Design the air fitting for a small double-acting cylinder. Each cylinder has two, 42 mm apart on one face, so the yearly number is 1200.

On the cylinder's side there is a G1/8 thread, 7.4 deep, in a hole drilled 9 deep. Around it a recess of 12.2 mm diameter, 1.15 deep, holds a 9 x 1.5 O-ring, which the fitting must cover all round and squeeze. On the outer side the customer screws in his own G1/8 connector, up to 7.5 deep. It must not stand out more than 14 mm from the face.

The pistons sweep 38 cm³ a stroke and should arrive softly, yet within 0.3 s, so the fitting also has to restrict the flow. Supply is 4.1 to 8 bar, through a 5/3 valve that vents both ports at rest, so no stroke starts against a room left under pressure. A spanner must get hold of it.

Brass C360 turns cleanly and makes good small threads, so the fitting comes from round bar: the socket first, then the nipple and the orifice from the other end.

The head is 15 mm in diameter and 12.1 high, with two milled flats 14 apart. Even at the flats it reaches 7 mm from the axis, 0.9 beyond the O-ring's recess, so the ring is covered all round. Metal meets metal there, and the 1.15 mm recess squeezes the 1.5 mm cord by 23 %.

The nipple is 6 mm long and can't bottom in the 7.4 mm thread. Its 8.4 mm neck lets the head pull up flat.

Inside, a 3 mm way ends in an orifice of 1 mm diameter, 2 mm long. Its 0.8 mm² limits the piston's speed without an adjusting screw that someone could turn. Stroke time at both ends of the pressure range is to be tested.

The part in FreeCAD (millimetres):

```python
"""Fitting."""

import math
import FreeCAD as App
import Part
from FreeCAD import Vector

G18_D = 9.728
G18_DRILL = 8.8
FITTING_D = 15
FITTING_FLATS = 14
FITTING_H = 12.1
FITTING_CHAMFER = 0.4
FITTING_THREAD_L, FITTING_MOUTH_D = 7.5, 10.4
FITTING_DRILL_L, FITTING_WAY_D, ORIFICE_D, ORIFICE_L = 9.2, 3, 1, 2
NIPPLE_L, NIPPLE_NECK_D, NIPPLE_NECK_L, NIPPLE_TIP = 6, 8.4, 1.5, 0.7


def bore(part, d, depth, mouth=None, angle=90):
    """A hole down from the top of the fitting, with a chamfered mouth of that diameter."""
    part = part.cut(Part.makeCylinder(d / 2, depth, Vector(0, 0, FITTING_H - depth)))
    if mouth:
        h = (mouth - d) / 2 / math.tan(math.radians(angle / 2))
        part = part.cut(Part.makeCone(d / 2, mouth / 2, h, Vector(0, 0, FITTING_H - h)))
    return part


def rim(part, z):
    """The edges at height z."""
    return [e for e in part.Edges if abs(e.CenterOfMass.z - z) < 1e-4]


def stud(d, length, neck_d, neck_l, tip):
    """A thread under z = 0, with its relief and its chamfer."""
    thread = Part.makeCylinder(d / 2, length - neck_l, Vector(0, 0, -length))
    thread = thread.makeChamfer(tip, rim(thread, -length))
    neck = Part.makeCylinder(neck_d / 2, neck_l, Vector(0, 0, -neck_l))
    return thread.fuse(neck)


fitting = Part.makeCylinder(FITTING_D / 2, FITTING_H)
fitting = fitting.makeChamfer(FITTING_CHAMFER, rim(fitting, FITTING_H))
fitting = fitting.common(
    Part.makeBox(FITTING_FLATS, FITTING_D + 1, FITTING_H, Vector(-FITTING_FLATS / 2, -(FITTING_D + 1) / 2, 0))
)
fitting = fitting.fuse(stud(G18_D, NIPPLE_L, NIPPLE_NECK_D, NIPPLE_NECK_L, NIPPLE_TIP)).removeSplitter()
fitting = bore(fitting, G18_D, FITTING_THREAD_L, FITTING_MOUTH_D)
fitting = bore(fitting, G18_DRILL, FITTING_DRILL_L)
fitting = bore(fitting, FITTING_WAY_D, FITTING_H + NIPPLE_L - ORIFICE_L)
fitting = bore(fitting, ORIFICE_D, FITTING_H + NIPPLE_L)

result = fitting.removeSplitter()
Part.show(result)
```
